The input shaft of a screw jack has a bevel pinion on its inner end. This part holds the shaft's bearings and bolts to the side of the jack's housing. Distances run along the shaft from the jack's screw axis.
- Housing: 55 mm bore, flat face at 49 mm with a 0.8 mm shim on it, four M6 threads on a 50 mm square. The screws have 12 mm washers. The joint must hold grease.
- Two taper bearings, 42 mm outside, back to back: at 35 to 50 and 80 to 95 mm.
- Lip seal 17 x 42 x 7 mm, outer face at 116 mm.
- Grease nipple M8 x 1, feeding between the bearings.
- A coupling begins at 130.5 mm.
- Load: 8 N m on the pinion's 10.1 mm mean radius, or 0.8 kN tangentially, acting at 25 mm.
- 1,500 rpm; dust and coolant mist.
- 600 a year.

The pinion overhangs its bearings, so both need stiff seats on one line. The carrier is sand cast in ductile iron close to its final form, then machined where it fits. Its flange has 1 degree of draft.

- **Bores:** a 36 mm shoulder between 50 and 80 mm takes the backs of both cups. Behind it one 42 mm bore holds the rear cup and the seal, which share that outside size.
- **Spigot:** 54.97 mm across, it centres the carrier in the housing. An O-ring groove in it keeps the grease in, so the shim need not seal.
- **Tube:** 57 mm outside gives a 7.5 mm wall over the rear bearing, and still leaves 0.9 mm beside the screws' washers.
- **Flange:** a 65 mm square with cut corners, 5.2 mm thick.
- **Grease port:** at 69 mm it opens between the bearings, so new grease passes the front one on its way to the gears.

Six short ribs stand round the outer end.

The part in OpenSCAD (millimetres):

```openscad
// Carrier.

$fn = 96;
eps = 0.01;

FIT = 0.03;
SHIM = 0.8;
DRAFT = tan(1);  // on the castings' flat sides
GROOVE_W = 2.5;
GROOVE_DEEP = 1.55;
PAD = 65;
PAD_AT = 49;
PAD_CHAMFER = 5;
PORT = 55;
FLANGE_AT = PAD_AT + SHIM;
FLANGE_END = 55;
FLANGE_PITCH = 50;
TUBE_D = 57;
CARRIER_END = 116;
RIB_R = 5;
RIB_CIRCLE = 54;
RIB_L = 19;
GREASE_AT = 69;  // port M8 x 1
GREASE_SEAT = 15;
GREASE_FLAT = 26.5;
GREASE_THREAD = 8;
PINION_BEARING = [20, 42, 15, 12, 36];  // two 32004, back to back
PINION_FRONT = 35;
PINION_REAR = 80;
CARRIER_GROOVE = 42;
CLEAR_6 = 6.6;  // clearance hole
RIM = 0.7;  // chamfer on the turned rims

// A solid of revolution from a half section of [diameter, z] corners.
module turned(section) {
    rotate_extrude()
        polygon([for (p = section) [p[0] / 2, p[1]]]);
}

module o_ring_groove(spigot, at) {
    d = spigot - 2 * GROOVE_DEEP;
    start = at - GROOVE_W / 2;
    turned([[d, start], [spigot, start], [spigot, start + GROOVE_W], [d, start + GROOVE_W]]);
}

// The bore for two taper roller bearings whose cups lie back to back on a shoulder.
module cup_seats(bearing, front, rear, end) {
    seat = bearing[1];
    back = front + bearing[2];
    mouth = seat + 2 * (RIM + eps);
    turned([
        [0, front - eps], [mouth, front - eps], [seat, front + RIM],
        [seat, back], [bearing[4], back], [bearing[4], rear], [seat, rear],
        [seat, end - RIM], [mouth, end + eps], [0, end + eps]
    ]);
}

// An octagon whose two sides along X are drafted both ways from a parting on x = 0.
module ridged_octagon(side, corner) {
    a = side / 2;
    b = a - corner;
    lean = b * DRAFT / 2;
    polygon([
        [a, b], [b, a - lean], [0, a + lean], [-b, a - lean], [-a, b],
        [-a, -b], [-b, -a + lean], [0, -a - lean], [b, -a + lean], [a, -b]
    ]);
}

// A rib with a rounded lower end, its top on z = 0.
module rib() {
    r = RIB_R - 0.5;
    length = RIB_L + RIB_R;
    rotate_extrude()
        polygon(concat(
            [[0, 0], [0, -length]],
            [for (i = [0 : 24]) let (a = -90 + 90 * i / 24)
                [RIB_R - r + r * cos(a), -length + r + r * sin(a)]],
            [[RIB_R, 0]]
        ));
}

// The outside of the carrier, parted on x = 0 through two of its ribs.
module carrier_casting() {
    spigot = PORT - FIT;
    translate([0, 0, FLANGE_AT])
        linear_extrude(FLANGE_END - FLANGE_AT)
            ridged_octagon(PAD, PAD_CHAMFER);
    turned([
        [0, PINION_FRONT], [spigot - 2 * RIM, PINION_FRONT], [spigot, PINION_FRONT + RIM],
        [spigot, FLANGE_AT], [TUBE_D, FLANGE_END], [TUBE_D, CARRIER_END], [0, CARRIER_END]
    ]);
    for (a = [30 : 60 : 330])
        rotate([0, 0, a])
            translate([RIB_CIRCLE / 2, 0, CARRIER_END])
                rib();
}

module grease_port() {
    translate([0, 0, GREASE_AT])
        rotate([-90, 0, 0]) {
            cylinder(d = GREASE_THREAD, h = TUBE_D / 2 + 1);
            translate([0, 0, GREASE_FLAT])
                cylinder(d = GREASE_SEAT, h = TUBE_D / 2 - GREASE_FLAT + 1);
        }
}

module carrier() {
    difference() {
        carrier_casting();
        cup_seats(PINION_BEARING, PINION_FRONT, PINION_REAR, CARRIER_END);
        o_ring_groove(PORT, CARRIER_GROOVE);
        for (x = [-1, 1], y = [-1, 1])
            translate([x * FLANGE_PITCH / 2, y * FLANGE_PITCH / 2, FLANGE_AT - 1])
                cylinder(d = CLEAR_6, h = FLANGE_END - FLANGE_AT + 2);
        grease_port();
    }
}

carrier();
```
